A floor track arrives in sections. Upright walls run along it, and one of them carries the gear rack that drives a 5 t platform. Where two sections meet, the wall ends must be brought into line and held there. Lengths are from the joint.

- Walls: 12 mm thick, ends 2 mm apart.
- Each wall end has M12 threads at 45 and 100 mm, and a place for a 10 mm dowel at 72.5 mm, all at one height.
- Free height on the wall's inner face: 50 mm below that line and 44 mm above it, where the rack's seat begins.
- Worst load across the joint: the drive's peak of 20 kN.
- Fitted on site, after the sections have been levelled.
- 160 a year.

I bridge the joint with a flat plate, 260 × 70 × 12 mm, laser-cut from S235. Screws alone would let the walls creep within their 13.5 mm clearance holes, so a 10 mm dowel on each side fixes the position. The dowel holes are finish-reamed through plate and wall together once the sections are aligned; reamed beforehand, they would force the walls to the plate's errors.

If the dowels took the whole 20 kN, the pressure in the plate would be 20,000 / (10 × 12) = 167 MPa, which S235 bears, and the clamped screws share it. The shear in the dowel would be 20,000 / 78.5 = 255 MPa, too much for a soft pin, so the dowels must be hardened ones (ISO 8734). Through a screw hole, (70 − 13.5) × 12 = 678 mm² is left, so the pull there is 29 MPa.

The 70 mm height leaves 9 mm to the rack's seat, and the length leaves 30 mm beyond the outer screws.

CAD program (CadQuery, mm):

```python
"""Splice plate."""

import cadquery as cq


def row(count, pitch):
    return [(k - (count - 1) / 2) * pitch for k in range(count)]


CLEAR = {3: 3.4, 4: 4.5, 5: 5.5, 6: 6.6, 8: 9, 10: 11, 12: 13.5, 16: 17.5, 20: 22}
SPLICE = (260, 70, 12)
SPLICE_HOLES = (-100, -45, 45, 100)
SPLICE_PINS = row(2, 145)


def slab(size):
    """A plate about the origin, lying on z = 0."""
    return cq.Workplane("XY").box(*size, centered=(True, True, False))


result = (
    slab(SPLICE)
    .faces(">Z")
    .workplane(origin=(0, 0, 0))
    .pushPoints([(x, 0) for x in SPLICE_HOLES])
    .hole(CLEAR[12])
    .pushPoints([(x, 0) for x in SPLICE_PINS])
    .hole(10)  # reamed size; the laser cuts these to 9
)
```
